- Large half of a servo's first compound gear; it takes the motor's drive and turns a pinion on the same axis.
- Datum: its lower face, on the gear axis.
- Driven by: 8 teeth, module 0.3, 20 degrees, shift +0.65, outside 3.3 mm, axis 8.65 mm away, reduction 6.25.
- Drives: a coaxial 12-tooth pinion, module 0.3, shift +0.7, root 3.27 mm. Its teeth are turned down to 3.92 mm over the first 0.8 mm and it enters from above.
- Room: 15.6 mm across; a fixed floor 0.3 mm below, and on the axis a bush, 6.86 mm across, 0.05 mm below; another gear passes 1.25 mm above the datum. Beside it turns the servo's output shaft, 6 mm across, on an axis 10.75 mm away.
- Carries 0.115 N m at stall, about 3,200 rpm idle, in grease.
- Yearly need: 60,000.

A reduction of 6.25 from 8 teeth asks for 50. The driving pinion is shifted outward, so this wheel takes a shift of -0.8 to come back to 8.65 mm centres. Its outside is then 15.12 mm, 0.24 mm clear of the wall and 0.19 mm clear of the output shaft, and its teeth are thinned by 0.05 mm for backlash.

The face is 0.8 mm, the length of the pinion's turned-down end, and leaves 0.45 mm under the gear above.

The pinion's own teeth serve as keys. The hole is a star, 3.9 mm across, broached after a 3.5 mm drill that clears the pinion's root fillets. The 0.02 mm press centres the wheel and the 12 flanks carry the torque. At 0.115 N m they see less than 40 MPa. A small countersink leads the pinion in.

The blank is turned in 16MnCr5, broached, hobbed on that hole so that teeth and bore run true, and case-hardened.

The part in build123d (millimetres):

```python
"""First wheel."""

from math import acos, cos, pi, radians, sin, tan
from typing import NamedTuple
from build123d import *

class Teeth(NamedTuple):
    """Involute teeth; tip is the outside diameter."""

    count: int
    module: float
    shift: float
    tip: float
    backlash: float = 0

    @property
    def root(self):
        return self.module * (self.count - 2.5 + 2 * self.shift)


PRESSURE_ANGLE = 20
BACKLASH = 0.05
FIRST_WHEEL = Teeth(50, 0.3, -0.8, 15.12, BACKLASH)
FIRST_PINION = Teeth(12, 0.3, 0.7, 4.55)
FIRST_FACE = 0.8
FIRST_STUB = 3.9
STUB_LEAD = 0.15
FIRST_PILOT = 3.5
STANDING = (Align.CENTER, Align.CENTER, Align.MIN)
HANGING = (Align.CENTER, Align.CENTER, Align.MAX)


def flank(teeth, tip):
    """Radius and half angle of a tooth, from the foot of its involute to the tip diameter."""
    pitch, pressure = teeth.module * teeth.count / 2, radians(PRESSURE_ANGLE)
    base = pitch * cos(pressure)
    half = (teeth.module * (pi / 2 + 2 * teeth.shift * tan(pressure)) - teeth.backlash) / (2 * pitch)
    foot = max(base, teeth.root / 2)
    radii = [foot + (tip / 2 - foot) * (k / 5) ** 1.5 for k in range(6)]
    return [(r, half + tan(pressure) - pressure - tan(acos(base / r)) + acos(base / r)) for r in radii]


def gear_outline(teeth, tip=None):
    """A toothed face with one tooth on +x."""
    side, root, step = flank(teeth, tip or teeth.tip), teeth.root / 2, 2 * pi / teeth.count
    foot, top = side[0], side[-1]
    with BuildSketch() as outline:
        with BuildLine():
            for k in range(teeth.count):
                def at(r, a):
                    return r * cos(k * step + a), r * sin(k * step + a)

                for way in (-1, 1):
                    Spline([at(r, way * a) for r, a in side])
                    if foot[0] > root:
                        Line(at(root, way * foot[1]), at(foot[0], way * foot[1]))
                ThreePointArc(at(top[0], -top[1]), at(top[0], 0), at(*top))
                ThreePointArc(at(root, foot[1]), at(root, step / 2), at(root, step - foot[1]))
        make_face()
    return outline.sketch


def star_hole(mate, stub, pilot, height):
    """The hole for a pinion's stub, with a countersink where that enters, at the top."""
    with BuildPart() as hole:
        extrude(gear_outline(mate, stub), height)
        Cylinder(pilot / 2, height, align=STANDING)
        with Locations((0, 0, height)):
            Cone(pilot / 2 - STUB_LEAD, pilot / 2 + STUB_LEAD, 2 * STUB_LEAD, align=HANGING)
    return hole.part


teeth = FIRST_WHEEL
face = FIRST_FACE
mate = FIRST_PINION
stub = FIRST_STUB
pilot = FIRST_PILOT

with BuildPart() as part:
    extrude(gear_outline(teeth), face)
    add(star_hole(mate, stub, pilot, face), mode=Mode.SUBTRACT)

result = part.part
```
